Design the debris tray under a pool robot. Datum: pool floor at centre, X along travel, mm.

- Dome: lands at Z 65, radius 177.5; rebate to radius 176, 2.7 deep; eight feet to Z 65, out to radius 168.5 at 22.5° off X and to 171.7 at 67.5°. It must not close a quarter turn out.
- Filter: rests at Z 56, on its rim (radius 168.5) and inner ring (60 to 69).
- Sealed unit: radius 59, through the middle.
- Clips: four, 27.5 wide, 45° off X; 4.6 pins, necked to 3.9, at radius 169, Z 46.
- Side forks: (0, ±138); prongs 12 × 16 overall, seat Z 53, catch Z 65.
- End forks: ±(143, −3); stem 12, same heights; 3.6 pin, 12 towards +Y (−Y at rear), ±20° skew, held by an O-ring 12 × 2 round the stem, under the tray.
- Wheels: radius 24.5.
- Inlets: 110 × 15 at ±(76, −45); flap bars 3.6 at X ±90, Z 33.5.
- Scraper: X 95, five tabs 10 × 2.4, pitch 36.
- Drains: two, with mesh and valves on 4 mm stems.

It carries 5 litres of water and 0.5 kg of debris, in sun and chlorine. 50,000 yearly.

The tray needs many seats in one piece that stands in sun and pool water, so I mould it in ASA with 3 mm walls. The floor lies 12 mm above the pool, and ramps at both ends ride over folds in the liner.

The inlet ducts rise to Z 32, 17 mm above the inside floor, so settled dirt stays below the flaps. A central collar reaches Z 56 and carries the filter's inner ring. Fork sockets stand up to Z 65, which gives the prongs 12 mm of length to bend in. Each drain is 44 mm across with six spokes; its screen is held in the middle of the floor's thickness.

Most features draw straight up or down. The clip lugs need cross holes, so the tray lies turned by 45° in its mould. One slide then pierces each pair of lugs, four slides in all.

CAD program (CadQuery, mm):

```python
"""Tray, drawn on the brief's datum and at the end turned by -45 degrees about Z, as it lies in its mould."""

import math
import cadquery as cq

WALL = 3  # tray, dome and sealed unit
DRAFT = 1
PLAY = 0.3  # on the diameter of moulded running fits
DIAGONALS = (45, 135, 225, 315)
ENDS = (0, 180)
RIM_R, SEAM_Z = 177.5, 65
TRAY_Z, FLANGE_Z, FLANGE_R, RIM_Z = 12, 53, 171, 58
DECK_Z = FLANGE_Z + WALL
BOWL_FOOT_R, BOWL_WAIST_R, BOWL_WAIST_Z, BOWL_TOP_R = 151.5, 159, 36, 161
RAMP_FOOT_R, RAMP_KNEE_R, RAMP_KNEE_Z = 131, 158, 38  # a ramp at each end rides over folds in the liner
RAMP_FOOT_Y, RAMP_TOP_Y = 106, 73
FLAT_Y, WELL_HALF, WELL_CORNER = 148, 32, 13
SIDE_WELL_Y, END_WELL_X = 118, 111  # backs of the wheel wells
TONGUE_R, TONGUE_T, TONGUE_H = 175.7, 1.4, 2.4  # enters a rebate in the dome
NICK_R, NICK_W, NICK_DEPTH, NICK_START, NICK_ARC = 168.5, 3, 1, -78, 8.5  # a shallow slot under the flange
COLLAR_R = 59.5  # opening for the sealed unit
INLET_X, INLET_Y, INLET_L, INLET_W, DUCT_Z = 76, 45, 110, 15, 32  # two offset slots sweep a width of 200
TRAY_TURN = 45  # the tray lies in its mould with the clips' lugs on the axes
SOCKET_Z, SOCKET_T = 65, 2  # fork sockets
KEY_R, KEY_W, KEY_T, KEY_Z = 170.6, 14, 2.4, 70.5  # turned a quarter, the dome stands 5.5 high on these keys and no clip reaches it
KEY_ANGLES = (22.5, 157.5, 202.5, 337.5)
DRAIN_X, DRAIN_Y, DRAIN_D, DRAIN_LAP, DRAIN_HUB_D, DRAIN_SPOKES, DRAIN_SPOKE_W = 55, 85, 44, 2.5, 10, 6, 2.4
VALVE_D = 48
VALVE_T = 1.2
VALVE_STEM_D = 4
DRAIN_Z = TRAY_Z + VALVE_T
SCREEN_Z = DRAIN_Z + WALL / 2
INLET_HINGE_X = 90
INLET_HINGE_Z = 33.5
INLET_BAR_D = 3.6
INLET_LUG_Y, INLET_LUG_T, INLET_LUG_L, INLET_LUG_H = 35, 3, 9, 3
KEEPER_D, KEEPER_PILOT, KEEPER_L, KEEPER_HEAD_D, KEEPER_BOSS_D = 3, 2.4, 10, 10, 6  # a washer-head screw in a blind boss holds the hinge bar down
KEEPER_X, KEEPER_Y, KEEPER_Z = INLET_HINGE_X + KEEPER_HEAD_D / 2, 54, INLET_HINGE_Z + INLET_BAR_D / 2 + 0.2
SIDE_WHEEL_Y, END_WHEEL_X = 138, 143
PRONG_W = 12
PRONG_Y = 8
STEM_D = 12
STEM_Y = -3
STEERING_SEAT_D = 17.8
STEERING_SEAT = 1.4
SKEW, SKEW_PIN_D, SKEW_PIN_R = 20, 3.6, 12
SCRAPER_X = 95
TAB_W = 10
TAB_T = 2.4
TAB_PITCH = 36
TAB_COUNT = 5
TAB_PLACES = [(k - (TAB_COUNT - 1) / 2) * TAB_PITCH for k in range(TAB_COUNT)]
CLIP_R = 169
CLIP_Z = 46
CLIP_PIN_D = 4.6
CLIP_SEAT_R = 173.8
NOTCH_W = 28.5
LUG_T = 2.8
LUG_Z = 42
LUG_PLAY = 0.1
CLIP_PIN_NECK_D = 3.9
LUG_THROAT, LUG_MOUTH = 2, 3.6  # the notch under the pin
MESH_T = 0.3


def outline(workplane, *corners):
    """A polygon on a workplane; a corner with a third number is rounded to that radius."""
    points = [corner[:2] for corner in corners]
    anticlockwise = sum(a[0] * b[1] - a[1] * b[0] for a, b in zip(points, points[1:] + points[:1])) > 0
    points = points if anticlockwise else points[::-1]
    sketch = cq.Sketch().face(cq.Wire.makePolygon([cq.Vector(u, v, 0) for u, v in points], close=True))
    for u, v, *radius in corners:
        if radius:
            sketch = sketch.vertices(cq.NearestToPointSelector((u, v, 0))).fillet(*radius).reset()
    return workplane.placeSketch(sketch)


def revolved(*corners):
    """A profile of corners (r, z), revolved about Z."""
    return outline(cq.Workplane("XZ"), *corners).revolve(360, (0, 0, 0), (0, 1, 0))


def mirrored(*corners):
    """The corners of a half outline, followed by their images across its second axis."""
    return [*corners, *[(-u, *rest) for u, *rest in reversed(corners)]]


def swapped(corners):
    return [(v, u, *rest) for u, v, *rest in corners]


def level(z, x=0, y=0, facing=1):
    """A horizontal workplane; it faces down if facing is negative."""
    return cq.Workplane(cq.Plane((x, y, z), (1, 0, 0), (0, 0, math.copysign(1, facing))))


def slope(length, angle=DRAFT):
    return length * math.tan(math.radians(angle))


def turns(part, angles):
    """Copies of a part, turned about Z."""
    copies = cq.Workplane()
    for angle in angles:
        copies = copies.add(part.rotate((0, 0, 0), (0, 0, 1), angle))
    return copies


def peg(d, root, tip, angle=DRAFT):
    """A round boss or core pin along Z, d across at its root and drafted toward its tip."""
    r = d / 2
    return revolved((0, root), (r, root), (r - slope(abs(tip - root), angle), tip), (0, tip))


def pilot(d, mouth, end, angle=0.6 * DRAFT):
    """A cored hole along Z with a lead-in at its mouth, d across at half its depth."""
    r, lead, taper = d / 2, math.copysign(0.4, end - mouth), slope(abs(end - mouth) / 2, angle)
    return revolved((0, mouth), (r + taper + 0.4, mouth), (r + taper, mouth + lead), (r - taper, end), (0, end))


def pad(z, x, y, along_x, along_y, corner=0, facing=1):
    """A rectangle about (x, y) at height z."""
    sketch = cq.Sketch().rect(along_x, along_y)
    if corner:
        sketch = sketch.vertices().fillet(corner).reset()
    return level(z, x, y, facing).placeSketch(sketch)


def arc_slot(workplane, r, width, start, end):
    """A slot with round ends along an arc about the workplane's origin."""

    def at(radius, angle):
        return radius * math.cos(math.radians(angle)), radius * math.sin(math.radians(angle))

    inner, outer, middle = r - width / 2, r + width / 2, (start + end) / 2
    return (
        workplane.moveTo(*at(outer, start))
        .threePointArc(at(outer, middle), at(outer, end))
        .tangentArcPoint(at(inner, end), relative=False)
        .threePointArc(at(inner, middle), at(inner, start))
        .tangentArcPoint(at(outer, start), relative=False)
        .close()
    )


def keyhole(origin, pin_d, throat_w, reach, length):
    """The seat of a hinge pin along Y, length to each side of the origin; the pin comes down through a throat."""
    throat = throat_w / 2
    bore = cq.Workplane("XZ", origin=origin).circle(pin_d / 2 + 0.1).extrude(length, both=True)
    way = mirrored((throat, 0), (throat, 0.45 * pin_d), (throat + 0.8, reach), (throat + 0.8, reach + 1))
    return bore.union(outline(cq.Workplane("XZ", origin=origin), *way).extrude(length, both=True))


def tub(inset):
    """The tray's bowl below the flange; with an inset, what lies that far inside its skin."""
    low, high, slant = TRAY_Z + inset, DECK_Z - 1 + inset, 1.4 * inset
    half, mouth = WELL_HALF + inset, 5 - inset
    wedge = mirrored((RAMP_FOOT_Y + slant + 2, TRAY_Z - 3), (RAMP_TOP_Y + slant, FLANGE_Z))
    ramps = revolved(
        (RAMP_FOOT_R - slant - 2, TRAY_Z - 2),
        (RAMP_KNEE_R - slant + 0.4 * inset, RAMP_KNEE_Z + 0.4 * inset, 14 - inset),
        (BOWL_TOP_R + 2 - inset, FLANGE_Z - 2),
        (RIM_R, FLANGE_Z - 2),
        (RIM_R, TRAY_Z - 2),
    ).intersect(outline(cq.Workplane("YZ"), *wedge).extrude(RIM_R + 1, both=True))
    side = mirrored((half, SIDE_WELL_Y - inset, WELL_CORNER + inset), (half, FLAT_Y - inset, mouth), (RIM_R / 2, FLAT_Y - inset), (RIM_R / 2, RIM_R))
    end = swapped(mirrored((half, END_WELL_X - inset, WELL_CORNER + inset), (half, RIM_R)))
    bowl = revolved(
        (0, low),
        (BOWL_FOOT_R - inset, low, 4 - inset),
        (BOWL_WAIST_R - inset, BOWL_WAIST_Z, 120),
        (BOWL_TOP_R - inset, high),
        (0, high),
    ).cut(ramps)
    for well in (side, end):
        core = outline(level(TRAY_Z - 1), *well).extrude(high - TRAY_Z + 2, taper=1.5 * DRAFT)
        bowl = bowl.cut(turns(core, ENDS))
    return bowl


def clip_notch(inset, root, tip):
    """The flat in the rim at +X in which a clip lies flush."""
    plan = swapped(mirrored((NOTCH_W / 2 + inset, CLIP_SEAT_R - inset), (NOTCH_W / 2 + inset, RIM_R + 5)))
    return outline(level(root, facing=tip - root), *plan).extrude(abs(tip - root), taper=DRAFT)


def flange(inset):
    """The tray's flange and rim; with an inset, what lies that far inside its skin."""
    low, top = FLANGE_Z + inset, SEAM_Z + inset
    disc = revolved((0, low), (FLANGE_R - 0.4 * inset, low), (RIM_R - 0.2 - inset, RIM_Z + 0.5 * inset), (RIM_R - inset, top), (0, top))
    return disc.cut(turns(clip_notch(inset, FLANGE_Z - 1, top + 1), DIAGONALS))


def inlet_plan(z, grown):
    return pad(z, INLET_X, -INLET_Y, INLET_W + 2 * grown, INLET_L + 2 * grown, 2 + grown)


def side_socket_plan(z, grown):
    return pad(z, 0, SIDE_WHEEL_Y, PRONG_W + 2 * grown, 2 * (PRONG_Y + grown), max(grown - 1, 0))


def skew_slot(z):
    """The arc in which an end fork's pin runs; the pin meets its ends at full skew."""
    sweep = SKEW - math.degrees(PLAY / SKEW_PIN_R)
    return arc_slot(level(z, END_WHEEL_X, STEM_Y), SKEW_PIN_R, SKEW_PIN_D + 2 * PLAY, 90 - sweep, 90 + sweep)


def drain_ways():
    """What one drain takes from the floor: the valve's recess, the ways between the spokes, and the hole for the valve's stem."""
    spoke = pad(DRAIN_Z, DRAIN_D / 4, 0, DRAIN_D / 2 + 1, DRAIN_SPOKE_W).extrude(WALL)
    return (
        level(DRAIN_Z)
        .circle(DRAIN_D / 2)
        .circle(DRAIN_HUB_D / 2)
        .extrude(WALL)
        .cut(turns(spoke, [k * 360 / DRAIN_SPOKES for k in range(DRAIN_SPOKES)]))
        .union(peg(VALVE_D + 3, TRAY_Z, DRAIN_Z, 20))
        .union(pilot(VALVE_STEM_D, DRAIN_Z, DRAIN_Z + WALL))
    )


def make_drain_screen():
    """The tray is moulded round it."""
    return level(SCREEN_Z).circle(DRAIN_D / 2 + DRAIN_LAP).circle(DRAIN_HUB_D / 2 - 1.5).extrude(MESH_T)


floor, tongue_top = TRAY_Z + WALL, SEAM_Z + TONGUE_H
keeper, drain, stem = (KEEPER_X, -KEEPER_Y, 0), (DRAIN_X, DRAIN_Y, 0), (END_WHEEL_X, STEM_Y, 0)

# one half of what stands in the tray; the other half is turned by 180
fittings = inlet_plan(floor - 1, WALL).extrude(DUCT_Z - floor + 1, taper=1.5 * DRAFT)
for y in (-INLET_Y - INLET_LUG_Y, -INLET_Y + INLET_LUG_Y):  # hinge lugs of the inlet flap
    lug = pad(floor - 1, INLET_HINGE_X - 0.3, y, INLET_LUG_L, INLET_LUG_T)
    fittings = fittings.union(lug.extrude(INLET_HINGE_Z + INLET_LUG_H - floor + 1, taper=0.7 * DRAFT))
    seat = keyhole((INLET_HINGE_X, y, INLET_HINGE_Z), INLET_BAR_D, INLET_BAR_D + 0.15, INLET_LUG_H, INLET_LUG_T)
    fittings = fittings.cut(seat)
fittings = (
    fittings.union(peg(KEEPER_BOSS_D + 0.4, floor - 1, KEEPER_Z, 0.6 * DRAFT).translate(keeper))
    .union(peg(VALVE_D + 4 * WALL, floor - 1, DRAIN_Z + WALL, 45).translate(drain))
    .union(side_socket_plan(DECK_Z, SOCKET_T + 0.5).extrude(SOCKET_Z - DECK_Z, taper=DRAFT))
    .union(peg(STEM_D + 2 * SOCKET_T + 1, DECK_Z, SOCKET_Z).translate(stem))  # bearing of the end fork
)

openings = (
    inlet_plan(TRAY_Z, 0.5)
    .extrude(DUCT_Z - TRAY_Z, taper=1.5 * DRAFT)
    # cored from both ends, with a web between
    .union(pilot(KEEPER_PILOT, KEEPER_Z, KEEPER_Z - KEEPER_L - 1).translate(keeper))
    .union(peg(KEEPER_D, TRAY_Z, KEEPER_Z - KEEPER_L - 3).translate(keeper))
    .union(drain_ways().translate(drain))
    .union(make_drain_screen().translate(drain))
    .union(side_socket_plan(FLANGE_Z, 0.25).extrude(SOCKET_Z - FLANGE_Z, taper=0.6 * DRAFT))
    .union(peg(STEM_D + 0.5, FLANGE_Z, SOCKET_Z, 0.6 * DRAFT).translate(stem))
    .union(peg(STEERING_SEAT_D, FLANGE_Z, FLANGE_Z + STEERING_SEAT).translate(stem))
    .union(peg(STEM_D + 1.2, FLANGE_Z + STEERING_SEAT, FLANGE_Z + STEERING_SEAT + 1, 45).translate(stem))
    .union(skew_slot(FLANGE_Z).extrude(WALL))
)

# the pair that takes one clip's pin
lug_a, lug_b = [
    pad(RIM_Z, CLIP_R - 2, side * (NOTCH_W + LUG_T) / 2, 20, LUG_T + 0.2, facing=-1).extrude(RIM_Z - LUG_Z, taper=0.7 * DRAFT)
    for side in (1, -1)
]
cheek = [(BOWL_WAIST_R - 1, RIM_Z), (RIM_R - 1.5, RIM_Z), (CLIP_R + 4.8, LUG_Z, 1), (CLIP_R - 4.8, LUG_Z, 1), (BOWL_WAIST_R - 1, LUG_Z + 3)]
notch = mirrored((LUG_MOUTH / 2, LUG_Z - CLIP_Z), (LUG_THROAT / 2, -CLIP_PIN_D / 2), (LUG_THROAT / 2 - 0.1, 0))
pin_axis = (CLIP_R, 0, CLIP_Z)
lugs = (
    lug_a.union(lug_b)
    .intersect(outline(cq.Workplane("XZ"), *cheek).extrude(NOTCH_W, both=True))
    .cut(cq.Workplane("XZ", origin=pin_axis).circle((CLIP_PIN_D + LUG_PLAY) / 2).extrude(-NOTCH_W))
    .cut(cq.Workplane("XZ", origin=pin_axis).circle((CLIP_PIN_NECK_D + LUG_PLAY) / 2).extrude(NOTCH_W))
    .cut(outline(cq.Workplane("XZ", origin=pin_axis), *notch).extrude(NOTCH_W, both=True))
)

# its four gaps line the dome up with the clips
tongue = revolved(
    (TONGUE_R - TONGUE_T - 0.2, RIM_Z),
    (TONGUE_R, RIM_Z),
    (TONGUE_R, tongue_top - 0.5),
    (TONGUE_R - 0.5, tongue_top),
    (TONGUE_R - TONGUE_T, tongue_top),
).cut(turns(clip_notch(WALL + 1.5, tongue_top + 1, FLANGE_Z), DIAGONALS))

key = pad(DECK_Z - 1, KEY_R, 0, KEY_T, KEY_W).extrude(KEY_Z - DECK_Z + 1, taper=DRAFT)
# slots for the scraper's tabs
tab_slots = level(TRAY_Z).pushPoints([(SCRAPER_X, y) for y in TAB_PLACES]).rect(TAB_T + PLAY, TAB_W + PLAY).extrude(WALL)
nick = arc_slot(level(FLANGE_Z), NICK_R, NICK_W, NICK_START, NICK_START + NICK_ARC).extrude(NICK_DEPTH)

tray = (
    tub(0)
    .union(flange(0))
    .union(turns(lugs, DIAGONALS))
    .cut(flange(WALL))
    .cut(tub(WALL))
    .union(tongue)
    .union(turns(key, KEY_ANGLES))
    .union(peg(2 * (COLLAR_R + WALL) + 1.4, floor - 1, DECK_Z))
    .cut(peg(2 * COLLAR_R + 1.5, TRAY_Z, DECK_Z))
    .union(turns(fittings, ENDS))
    .cut(turns(openings, ENDS))
    .cut(tab_slots)
    .cut(nick)
)

result = tray.rotate((0, 0, 0), (0, 0, 1), -TRAY_TURN)
```
